This housing joins a drone's motor to its arm and shelters the speed controller. Datum: motor axis crossing arm axis; x outward, z up, in mm. The 40 mm arm tube ends at x = −84, with locating screws at x = −107: M4 from the +y side, M3 from above. The motor sits at z = 14 on a 30 mm pilot, with four M4 screws on a 38 mm circle at 45 degrees; its leads need a 12 mm hole at y = 31. The controller, 72 x 42 mm about x = −16, rises to z = 7. A lid seals at z = −12, with M3 screws at (−69.5, ±20.5) and (21.5, ±27.5). A lamp mounts at x = 36 on M3 screws at y = ±11, z = −4, with a 4 mm wire hole between. Lift is 135 N, torque 6 N m. Spray, knocks; 720 a year, no casting tools.

One rigid piece keeps the motor square to the arm, so I mill it from solid 6061-T6: from below, from above, end-on and from the sides. It is tumbled and anodised for handling and weather.

The body follows a 41 mm radius under the motor and narrows to 49 mm at the neck. Its pocket opens downward, with 2.2 mm side walls and a 2.5 mm roof. Inside corners of at least 4.2 mm radius suit a long cutter. Corner blocks give the lid's screws 8 mm of thread, and the front wall is 6 mm thick for the lamp's screws.

The tube enters a 40.1 mm bore, 41 mm deep. At its middle the lift makes 135 N × 0.105 m = 14 N m. A 1.5 mm slit and two M4 screws pinch the bore shut, and the threaded M4 and M3 holes fix the tube's angle. A 20 mm way lets the leads through. Shallow grooves mark the clamp's flanks, and four 1.5 mm ribs cross the neck.

The model, in CadQuery:

```python
"""Pod housing."""

import math
import cadquery as cq

CLEAR = {3: 3.4, 4: 4.5, 5: 5.5, 6: 6.6}    # clearance holes
PITCH = {3: 0.5, 4: 0.7, 5: 0.8, 6: 1.0}
LEAD_IN = 0.5
TUBE_D = 40
GLUE = 0.1                                  # the clamp bore's play on the tube's diameter; no glue goes in here
POD_R, POD_FRONT, POD_BACK, POD_NECK_W, POD_WALL = 41, 36, -82, 49, 2.2
POD_TOP, POD_BOTTOM, POD_ROOF = 14, -12, 2.5
CLAMP_END, CLAMP_SEAT, CLAMP_D, CLAMP_WAY = -125, -84, 45, 20
EAR_END, EAR_Y, EAR_H, PINCH_X, PINCH_Y, SLIT_W = -96, -34, 7, (-117, -104), -29.5, 1.5
SAW_D, SAW_AT = 50, (-102, -43)             # where the slitting saw stops
LOCATOR_X = -107
RIB_FIRST, RIBS, RIB_GAP, RIB_FLOOR, RIB_ANGLE = -121, 6, 3, 21.3, 50   # grooves in the clamp's four flanks
FIN_PITCH = 6.5
FIN_GAP = 5
FIN_FIRST = -76
NECK_FINS = 5
NECK_W = 26
LID_THREAD_L = 8
LID_SCREWS = [(FIN_FIRST + n * FIN_PITCH, s * y) for n, y in ((1, 20.5), (15, 27.5)) for s in (1, -1)]
HOOD_SCREW, HOOD_WALL, LAMP_WIRE_D = (11, -4), 6, 4
PHASE_AT, PHASE_D = (0, 31), 12
PILOT_D = 30
MOTOR_PCD = 38
BOTH = (1, -1)


def polar(r, degrees):
    return r * math.cos(math.radians(degrees)), r * math.sin(math.radians(degrees))


def corners(body, way, *points):
    """The edges along way that lie nearest to the points."""
    edges = body.edges(way).vals()
    return body.newObject([min(edges, key=lambda e: (e.Center() - cq.Vector(*p)).Length) for p in points])


BORE = TUBE_D + GLUE
MOTOR_SCREWS = [polar(MOTOR_PCD / 2, 45 + 90 * i) for i in range(4)]
POD_CEILING = POD_TOP - POD_ROOF


def tangent(point, r):
    """Where a line from point touches the upper half of a circle about the origin."""
    x, y = point
    return polar(r, math.degrees(math.atan2(y, x) + math.copysign(math.acos(r / math.hypot(x, y)), x)))


def pod_outline():
    corner = (POD_BACK, POD_NECK_W / 2)
    touch = tangent(corner, POD_R)
    front = math.sqrt(POD_R ** 2 - POD_FRONT ** 2)
    return (
        cq.Workplane("XY", origin=(0, 0, POD_BOTTOM))
        .moveTo(*corner)
        .lineTo(corner[0], -corner[1])
        .lineTo(touch[0], -touch[1])
        .threePointArc((0, -POD_R), (POD_FRONT, -front))
        .lineTo(POD_FRONT, front)
        .threePointArc((0, POD_R), touch)
        .close()
    )


def pod_pocket():
    depth = POD_CEILING - POD_BOTTOM
    pocket = pod_outline().offset2D(-POD_WALL, "intersection").extrude(depth)
    rounded = []
    for (x, y), end, wall in ((LID_SCREWS[0], -1, POD_BACK + POD_WALL), (LID_SCREWS[2], 1, POD_FRONT - HOOD_WALL)):
        blocks = (                                      # blocks for the lid's screws
            cq.Workplane("XY", origin=(0, 0, POD_BOTTOM))
            .pushPoints([(x + end * 16, s * (y + 16)) for s in BOTH])
            .rect(40, 40)
            .extrude(depth)
            .edges("|Z")
            .fillet(4)
        )
        pocket = pocket.cut(blocks)
        for s in BOTH:
            rounded += [(x - end * 4, s * POD_R), (wall, s * (y - 4))]
    front = (                                           # a thicker wall for the hood's screws
        cq.Workplane("XY", origin=(POD_FRONT, 0, POD_BOTTOM))
        .rect(2 * HOOD_WALL, 80)
        .extrude(depth)
    )
    pocket = pocket.cut(front)
    return corners(pocket, "|Z", *rounded).fillet(4.2)


def clamp_plan():
    plan = (
        cq.Workplane("XY")
        .polyline([(CLAMP_END, EAR_Y), (EAR_END, EAR_Y), (EAR_END, -POD_NECK_W / 2), (POD_BACK, -POD_NECK_W / 2),
                   (POD_BACK, POD_NECK_W / 2), (CLAMP_END, POD_NECK_W / 2)])
        .close()
        .extrude(CLAMP_D, both=True)
    )
    plan = corners(plan, "|Z", (EAR_END, -POD_NECK_W / 2)).fillet(8.2)
    return corners(plan, "|Z", (EAR_END, EAR_Y)).fillet(1)


def clamp_body():
    pad, root = (POD_NECK_W / 2, EAR_H), (-math.sqrt((CLAMP_D / 2) ** 2 - EAR_H ** 2), EAR_H)
    touch = tangent(pad, CLAMP_D / 2)
    body = (
        cq.Workplane("YZ", origin=(CLAMP_END, 0, 0))
        .moveTo(pad[0], -pad[1])
        .lineTo(*pad)
        .lineTo(*touch)
        .threePointArc((0, CLAMP_D / 2), root)
        .lineTo(EAR_Y, EAR_H)
        .lineTo(EAR_Y, -EAR_H)
        .lineTo(root[0], -EAR_H)
        .threePointArc((0, -CLAMP_D / 2), (touch[0], -touch[1]))
        .close()
        .extrude(POD_BACK - CLAMP_END)
    )
    return corners(body, "|X", *[(CLAMP_END, root[0], s * EAR_H) for s in BOTH]).fillet(5.2)


RIB_FLANKS = [(s * angle, sorted(s * t for t in ends)) for s in BOTH for angle, ends in ((RIB_ANGLE, (-15, 8)), (180 - RIB_ANGLE, (-8, 8)))]

fins = (
    cq.Workplane("XY", origin=(0, 0, POD_TOP))
    .pushPoints([(FIN_FIRST + (i + 0.5) * FIN_PITCH, 0) for i in range(NECK_FINS - 1)])
    .rect(FIN_PITCH - FIN_GAP, NECK_W)
    .extrude(CLAMP_D / 2 - POD_TOP)
)
bore = (
    cq.Workplane("XY")
    .polyline([(CLAMP_END, 0), (CLAMP_END, BORE / 2 + LEAD_IN), (CLAMP_END + LEAD_IN, BORE / 2), (CLAMP_SEAT, BORE / 2),
               (CLAMP_SEAT, CLAMP_WAY / 2), (POD_BACK + POD_WALL, CLAMP_WAY / 2), (POD_BACK + POD_WALL, 0)])
    .close()
    .revolve(360, (0, 0, 0), (1, 0, 0))
)
slit = (                                        # the clamp's slit, with the saw's run-out
    cq.Workplane("XY")
    .center(SAW_AT[0] - SAW_D / 2, SAW_AT[1])
    .slot2D(2 * SAW_D, SAW_D)
    .extrude(SLIT_W / 2, both=True)
)

pod = (
    clamp_body()
    .intersect(clamp_plan())
    .union(pod_outline().extrude(POD_TOP - POD_BOTTOM))
    .union(fins)
    .cut(pod_pocket())
    .cut(bore)
    .cut(slit)
)

# pinch screws and locators
pinch = [(x, PINCH_Y) for x in PINCH_X]
pod = (
    pod.copyWorkplane(cq.Workplane("XY"))
    .pushPoints(pinch).circle(CLEAR[4] / 2).cutBlind(EAR_H)
    .pushPoints(pinch).circle(4 / 2).cutBlind(-EAR_H)
    .pushPoints([(LOCATOR_X, 0)]).circle(3 / 2).cutBlind(CLAMP_D)
    .copyWorkplane(cq.Workplane("XZ"))
    .pushPoints([(LOCATOR_X, 0)]).circle(4 / 2).cutBlind(-POD_NECK_W)
)

for angle, (start, end) in RIB_FLANKS:
    grooves = (
        cq.Workplane("XY")
        .pushPoints([(RIB_FIRST + i * FIN_PITCH, RIB_FLOOR, start) for i in range(RIBS)])
        .box(RIB_GAP, 2, end - start, centered=(True, False, False))
        .rotate((0, 0, 0), (1, 0, 0), angle)
    )
    pod = pod.cut(grooves)

# the motor's seat
pod = (
    pod.copyWorkplane(cq.Workplane("XY", origin=(0, 0, POD_TOP)))
    .pushPoints([(0, 0)]).circle(PILOT_D / 2).cutBlind(-POD_ROOF)
    .edges(cq.selectors.NearestToPointSelector((0, 0, POD_TOP))).chamfer(LEAD_IN)
    .pushPoints([PHASE_AT]).circle(PHASE_D / 2).cutBlind(-POD_ROOF)
    .pushPoints(MOTOR_SCREWS).circle(CLEAR[4] / 2).cutBlind(-POD_ROOF)
)

# blind threads for the lid, and their core holes three pitches deeper
pod = (
    pod.copyWorkplane(cq.Workplane("XY", origin=(0, 0, POD_BOTTOM)))
    .pushPoints(LID_SCREWS).circle(3 / 2).cutBlind(LID_THREAD_L)
    .pushPoints(LID_SCREWS).circle((3 - PITCH[3]) / 2).cutBlind(LID_THREAD_L + 3 * PITCH[3])
)

# the hood's screws and the lamp's wire
pod = (
    pod.copyWorkplane(cq.Workplane("YZ", origin=(POD_FRONT, 0, HOOD_SCREW[1])))
    .pushPoints([(s * HOOD_SCREW[0], 0) for s in BOTH]).circle(3 / 2).cutBlind(-HOOD_WALL)
    .pushPoints([(0, 0)]).circle(LAMP_WIRE_D / 2).cutBlind(-HOOD_WALL)
)

result = pod
```
